Between the balls of a harmonic drive's bearing and its thin flexible gear sits a ring that stands still but is bent anew as the oval passes. Positions run forward from the balls' plane.

- Flexible gear: 39.8 mm bore, round when free. Its mouth is at 2.35, with a lead-in of 0.15 mm a side. This ring enters there, already oval by 0.4 mm a side, rear end first, and must stay inside the mouth.
- Balls: 23 of 3.5 mm on a 35.2 mm circle.
- Cage: 36.9 mm outside. Ring and cage close on each other by up to 0.4 mm.
- Motion: two lobes, 0.4 mm high, sweep round at up to 7,200 rpm, so it bends 14,400 times a minute.
- Load: about 350 N at each lobe, in grease.
- 6,000 are needed each year.

Every pass of a lobe reverses the bending, so thickness is what matters. The ring is 0.8 mm thick at its shoulders, which gives 205,000 x 0.4 x 3 x 0.4 / 19.5² = about 260 MPa, back and forth. Hardened 100Cr6 serves both this and the balls. The ring is turned from tube, hardened and ground round.

It is 39.8 mm outside, to match the gear's bore. The sprung gear grips it, so it needs no other fixing. At 4.5 mm wide it ends 0.1 mm inside the gear's mouth.

The groove's radius is 1.82 mm, slightly more than the ball's, and it is 0.25 mm deep; 0.55 mm of steel is left behind it. The shoulders are 38.2 mm across, 0.65 mm from the cage, more than the 0.4 mm that the ring moves.

A 30° cone, 0.35 mm a side, leads its rear end in. With the mouth's 0.15 mm this makes 0.5 mm, enough to catch the oval and spring the gear over it.

CAD program (CadQuery, mm):

```python
"""Outer race. Its rear end is at z = 0 and the balls' plane at z = 2.25; z runs forward."""

import math
import cadquery as cq

LEAD_SLOPE = math.tan(math.radians(30))  # of the cones that spring the races and the flexspline oval
MODULE = 0.4
FLEX_TEETH = 100
SHIFT = 2
FLEX_ROOT_R = MODULE * (FLEX_TEETH / 2 + SHIFT - 1.25)
TOOTH_WALL = 0.4  # in the balls' plane
FLEX_BORE_R = FLEX_ROOT_R - TOOTH_WALL
FINE_EDGE = 0.15
RACE_W = 4.5
RACE_LEAD = 0.35  # with the chamfer that it meets, more than the wave
BALL_D = 3.5
BALL_CIRCLE_D = 35.2
GROOVE_R, GROOVE_DEPTH = 0.52 * BALL_D, 0.25
OUTER_TRACK_R = (BALL_CIRCLE_D + BALL_D) / 2  # races and flexspline are round until the cam springs them oval

fitted_r = FLEX_BORE_R
land_r = OUTER_TRACK_R - GROOVE_DEPTH
groove_centre_r = OUTER_TRACK_R - GROOVE_R

nose = fitted_r - RACE_LEAD
groove = cq.Solid.makeTorus(groove_centre_r, GROOVE_R, cq.Vector(0, 0, RACE_W / 2))
ring = (
    cq.Workplane("XZ")
    .polyline([
        (fitted_r, RACE_LEAD / LEAD_SLOPE),
        (nose, 0),
        (land_r + FINE_EDGE, 0),
        (land_r, FINE_EDGE),
        (land_r, RACE_W - FINE_EDGE),
        (land_r + FINE_EDGE, RACE_W),
        (fitted_r - FINE_EDGE, RACE_W),
        (fitted_r, RACE_W - FINE_EDGE),
    ])
    .close()
    .revolve(360, (0, 0, 0), (0, 1, 0))
    .cut(cq.Workplane(obj=groove))
)

result = ring
```
